The leg joins a rover's steering yoke to its wheel drive. Origin on the axle, below the steering axis; x fore and aft, y up, z outboard, mm.

Above, the yoke's underside is at y = 70.5, 64 (x) by 26 (z), with holes for M3 screws at x = ±27.5, z = ±7, and for 3 mm pins at x = ±27.5, z = 0. A clutch hangs from it: 35 across for the first 4, then 16, down to 12.5. Its nut must be reached with a spanner.

On the axle, three round units of 40 diameter must line up: drive housing from outboard, reducer ring, motor cap from inboard. The housing's flange is 46 square, with M3 holes at (±17.5,±17.5). The wheel's inner edge runs at z = 33. A 4.8 cord comes down the inboard face and needs an M3 clip point at (26,49).

Worst load: 150 N along z, 100 below the axle. Sand, indoors. 16 a year.

One straight 40 mm bore through a 26 mm thick leg lines up housing, reducer and cap with each other. So the leg is milled from one piece of 6061, as wide as the yoke at the top (64 mm) and as the flange at the foot (46 mm).

The clutch needs the middle of the top. A pocket, 44 mm wide and 18 mm deep from inboard, leaves an 8 mm wall outboard, and a vee-shaped window with a 9 mm root radius opens that wall too. A spanner reaches the nut from either side.

What remains is two side walls of the full 26 mm depth, which is the right way round for a sideways push. Just above the pocket's foot they are 6.5 mm thick: 150 N × 134 mm over their section modulus of 1460 mm³ gives about 14 MPa.

At the top the walls are 10 mm wide, and take the yoke's M3 threads and pins. Under the bore 3 mm of metal remains.

The model, in build123d:

```python
"""Leg."""

import math
from dataclasses import dataclass
from build123d import *

UP, DOWN = (0, 0, 1), (0, 0, -1)
MINUS_Y = (0, -1, 0)
ABOVE, BELOW = (Align.CENTER, Align.CENTER, Align.MIN), (Align.CENTER, Align.CENTER, Align.MAX)
PITCH = {2: 0.4, 2.5: 0.45, 3: 0.5, 4: 0.7}  # ISO metric coarse
CLEAR = {2: 2.2, 2.5: 2.7, 3: 3.4, 4: 4.5}
DOWEL_PRESS, DOWEL_SLIP, DOWEL_DEPTH = 2.98, 3.02, 7  # reamed holes for 3 mm dowels
RUN_OUT = 3  # pitches of core hole under a blind thread
LEAD_IN = 0.5


@dataclass(frozen=True)
class Holes:
    """Like holes: their mouths, the way the drill goes, diameter and depth; "plain", "tap" or "ream"; a counterbore or countersink."""

    at: list
    way: tuple
    d: float
    depth: float
    kind: str = "plain"
    through: bool = True
    counterbore: tuple = None
    countersink: float = None

    def places(self, lift=0):
        return [Plane(Vector(p) - Vector(self.way) * lift, z_dir=-Vector(self.way)).location for p in self.at]


def tapped(at, way, m, depth, through=False):
    return Holes(at, way, m, depth, "tap", through)


def cut(*sets):
    """Takes the holes out of the part being built."""
    for h in sets:
        with Locations(*h.places()):
            if h.kind == "tap" and not h.through:
                Cylinder((h.d - PITCH[h.d]) / 2, h.depth + RUN_OUT * PITCH[h.d], align=BELOW, mode=Mode.SUBTRACT)
            Cylinder(h.d / 2, h.depth, align=BELOW, mode=Mode.SUBTRACT)
            if h.counterbore:
                Cylinder(h.counterbore[0] / 2, h.counterbore[1], align=BELOW, mode=Mode.SUBTRACT)
            if h.countersink:
                Cone(h.d / 2, h.countersink / 2, (h.countersink - h.d) / 2, align=BELOW, mode=Mode.SUBTRACT)


def corners(x, y, z):
    return [(-x, -y, z), (x, -y, z), (x, y, z), (-x, y, z)]


def at_z(points, z):
    return [(p[0], p[1], z) for p in points]


def lead_in(d, z, way, size=LEAD_IN):
    """Chamfers the mouth of a bore on the Z axis, which runs from z the given way (1 or -1)."""
    with Locations(Plane((0, 0, z), z_dir=(0, 0, way))):
        Cone(d / 2 + size, d / 2, size, align=ABOVE, mode=Mode.SUBTRACT)


@dataclass(frozen=True)
class StrainWave:
    """Catalogue sizes of a cup component set; z = 0 is the circular spline's face on the cup's side."""

    od: float
    width: float
    pcd: float
    hole: float
    teeth_d: float
    cup_d: float
    cup_length: float
    wall: float
    boss_d: float
    boss_t: float
    bore: float
    boss_pcd: float
    boss_hole: float
    hub_d: float
    hub_top: float
    set_z: float
    shaft: float


WAVE_11 = StrainWave(40, 5, 35, 2.9, 28, 27.75, 17.2, 0.4, 17.5, 2.4, 7, 12.5, 2.4, 12.5, 8.6, 6.8, 5)
RIM_D = 200
GROUSER_H = 4
WHEEL_D = RIM_D + 2 * GROUSER_H
AXLE_Z = WHEEL_D / 2
LEG_T, LEG_TOP_W, LEG_FOOT, LEG_CORNER = 26, 64, 46, 6
LEG_WINDOW_W, LEG_WINDOW_Y, LEG_WINDOW_R = 44, 33, 9
LEG_POCKET_Y, LEG_POCKET_DEPTH, LEG_POCKET_R = 28, 18, 6
FLANGE_T = 4
FLANGE_SCREW = 17.5
HOUSING_FLANGE_HOLES = Holes(corners(FLANGE_SCREW, FLANGE_SCREW, LEG_T / 2 + FLANGE_T), DOWN, CLEAR[3], FLANGE_T)
STEER_Z = 189
RETAINER_LOW = -8
FELT_FITTED = 1.5
YOKE_TOP = RETAINER_LOW - FELT_FITTED
YOKE_T = 5
YOKE_SCREW, SUNK_D = (27.5, 7), 6.72
YOKE_LEG_HOLES = Holes(corners(*YOKE_SCREW, YOKE_TOP), DOWN, CLEAR[3], YOKE_T, countersink=SUNK_D)
YOKE_DOWEL_HOLES = Holes([(s * YOKE_SCREW[0], 0, YOKE_TOP) for s in (-1, 1)], DOWN, DOWEL_SLIP, YOKE_T, "ream")
LEG_TOP = STEER_Z + YOKE_TOP - YOKE_T - AXLE_Z
LEG_YOKE_HOLES = tapped([(x, LEG_TOP, y) for x, y, _ in YOKE_LEG_HOLES.at], MINUS_Y, 3, 8.5)
LEG_DOWEL_HOLES = Holes([(x, LEG_TOP, y) for x, y, _ in YOKE_DOWEL_HOLES.at], MINUS_Y, DOWEL_PRESS, DOWEL_DEPTH, "ream", False)
LEG_FLANGE_HOLES = tapped(at_z(HOUSING_FLANGE_HOLES.at, LEG_T / 2), DOWN, 3, 7.5)
LEG_CLIP_HOLE = tapped([(26, 49, -LEG_T / 2)], UP, 3, 6)


def leg_outline():
    with BuildSketch() as outline:
        Polygon((-LEG_FOOT / 2, -LEG_FOOT / 2), (LEG_FOOT / 2, -LEG_FOOT / 2), (LEG_TOP_W / 2, LEG_TOP), (-LEG_TOP_W / 2, LEG_TOP), align=None)
        fillet(outline.vertices().group_by(Axis.Y)[0], LEG_CORNER)
    return outline.sketch


def leg_window():
    """A vee with a round root, open to the top."""
    rise = LEG_TOP - LEG_WINDOW_Y - LEG_WINDOW_R
    lean = math.atan2(LEG_WINDOW_W / 2, rise) - math.asin(LEG_WINDOW_R / math.hypot(LEG_WINDOW_W / 2, rise))
    apex = LEG_WINDOW_Y + LEG_WINDOW_R - LEG_WINDOW_R / math.sin(lean)
    with BuildSketch() as window:
        Polygon((0, apex), (LEG_WINDOW_W / 2, LEG_TOP), (LEG_WINDOW_W / 2, LEG_TOP + LEG_T), (-LEG_WINDOW_W / 2, LEG_TOP + LEG_T), (-LEG_WINDOW_W / 2, LEG_TOP), align=None)
        fillet(window.vertices().sort_by(Axis.Y)[0], LEG_WINDOW_R)
    return window.sketch


def leg_pocket():
    with BuildSketch() as pocket:
        with Locations((0, LEG_POCKET_Y)):
            RectangleRounded(LEG_WINDOW_W, LEG_TOP + LEG_T - LEG_POCKET_Y, LEG_POCKET_R, align=(Align.CENTER, Align.MIN))
    return pocket.sketch


with BuildPart() as leg:
    extrude(leg_outline(), amount=LEG_T / 2, both=True)
    extrude(leg_window(), amount=LEG_T, both=True, mode=Mode.SUBTRACT)
    extrude(Plane.XY.offset(-LEG_T / 2) * leg_pocket(), amount=LEG_POCKET_DEPTH, mode=Mode.SUBTRACT)
    Hole(WAVE_11.od / 2)  # H7: housing, circular spline and motor cap line up in it
    lead_in(WAVE_11.od, LEG_T / 2, -1)
    lead_in(WAVE_11.od, -LEG_T / 2, 1)
    cut(LEG_FLANGE_HOLES, LEG_YOKE_HOLES, LEG_DOWEL_HOLES, LEG_CLIP_HOLE)

result = leg.part
```
